The rod that sets the pitch of a wind-tunnel model is too slender for its load. It is a steel M3 threaded rod with a ball link screwed on each end, 247 mm between ball centres. It is pushed with up to 105 N.

Design a stiffener for it. The rod's thread is 3 mm outside, and 203.0 mm of it lies bare between the end faces of the two links. The stiffener goes on before the second link and must not stop either link from reaching its set position. The rod stands in the airstream, so keep it slim. Ten a year.

Buckling decides this part. A bare M3 rod has a core of about 2.4 mm and buckles near 50 N over 247 mm, half of what it must carry.

A tube adds the most stiffness for its width. In 6061-T6, 5 mm outside and 3.2 mm inside, it has a second moment of area of 25.5 mm⁴: π² x 69,000 x 25.5 / 247² = 285 N. With the rod that is about 340 N, three times the load. The short ends inside the links are not covered, so the figure is an estimate.

The bore leaves 0.1 mm all round the thread for glue. I saw stock tube a millimetre long and file it to 202.8 mm, never over, because a saw cut alone can be out by more than the gap. That leaves about 0.2 mm in all between the links, so they set the rod's length and the tube does not.

CAD program (FreeCAD, mm):

```python
"""Pitch tube."""

import FreeCAD as App
import Part
from FreeCAD import Vector

PITCH = 26
EYE = (11, 4.5, 22)
PITCH_TUBE = (5, 3.2)  # over the pitch rod, which is pushed
BASE = (100, 100, 8)
CELL = (62, 72)
TOP_PLATE = (82, 64, 8)
STRUT_L = 274
STRUT_Z = BASE[2] + CELL[1] + TOP_PLATE[2]
YOKE_REACH = 83
TRUNNION_Z = -60
LUG_AT = (-102, -124)
RIG_SERVO_AT, RIG_ARM, RIG_ARM_DROOP = (-72, 114), 25, 42


UPRIGHT = App.Rotation(Vector(1, 0, 0), 90)  # stands a flat piece on edge: its y goes up, its z to starboard
TRUNNION = Vector(0, 0, STRUT_Z + STRUT_L + YOKE_REACH)
AIR = App.Placement(TRUNNION, App.Rotation(Vector(0, 1, 0), -PITCH)) * App.Placement(
    Vector(0, 0, -TRUNNION_Z), App.Rotation()
)
LUG = AIR.multVec(Vector(LUG_AT[0], 0, LUG_AT[1]))


def rig_arm_frame(droop):
    return App.Placement(
        Vector(RIG_SERVO_AT[0], 0, RIG_SERVO_AT[1]),
        UPRIGHT * App.Rotation(Vector(0, 0, 1), 90 + droop),
    )


RIG_HORN = rig_arm_frame(RIG_ARM_DROOP)
PITCH_TUBE_L = round((RIG_HORN.multVec(Vector(0, RIG_ARM, 0)) - LUG).Length - 2 * EYE[2] - 0.2, 1)


def spacer(bore, outside, length):
    tube = Part.makeCylinder(outside / 2, length)
    return tube.cut(Part.makeCylinder(bore / 2, length))


result = spacer(*PITCH_TUBE[::-1], PITCH_TUBE_L)
Part.show(result)
```
